Small posts set the working gap of a brake. Each stands between the magnet's pole face and a fixed pressure plate, with an M2 screw through it that clamps the three together at about 0.8 kN.

Between those faces lie a 1.5 mm friction disc and a 2 mm armature, and the armature needs exactly 0.2 mm of travel. The posts stand on a 50.5 mm circle. The disc turns inside them and is 45.6 mm across. The armature slides along the posts in notches 4.4 mm wide and leans on them with about 6 N each when the brake holds.

The surroundings are dry, with some lining dust. A brake has three, so 4,500 a year.

Length is the size that matters: 1.5 + 2 + 0.2 = 3.7 mm. Both ends are faced, because an error in length changes the air gap, and three unequal posts would tilt the plate.

An outside diameter of 4 mm leaves the armature 0.2 mm on each side in its notch and the disc 0.45 mm. With a 2.2 mm bore for the M2 screw the ring has 8.8 mm² of section, so 0.8 kN presses it with 91 MPa, which stainless 303 bears without shortening for good.

The posts are turned from bright 303 bar. It cuts cleanly at this size, and the sliding surface stays free of rust without a coating that would add to the length.

The part in FreeCAD (millimetres):

```python
"""Brake spacer."""

import FreeCAD as App
import Part
from FreeCAD import Vector

BRAKE_GAP = 0.2
BRAKE_PLATE_T = 2
DISC_T = 1.5
SPACER_D = 4
SPACER_L = DISC_T + BRAKE_PLATE_T + BRAKE_GAP
BOARD_HOLE_D = 2.2

spacer = Part.makeCylinder(SPACER_D / 2, SPACER_L)
bore = Part.makeCylinder(BOARD_HOLE_D / 2, SPACER_L)

result = spacer.cut(bore)
Part.show(result)
```
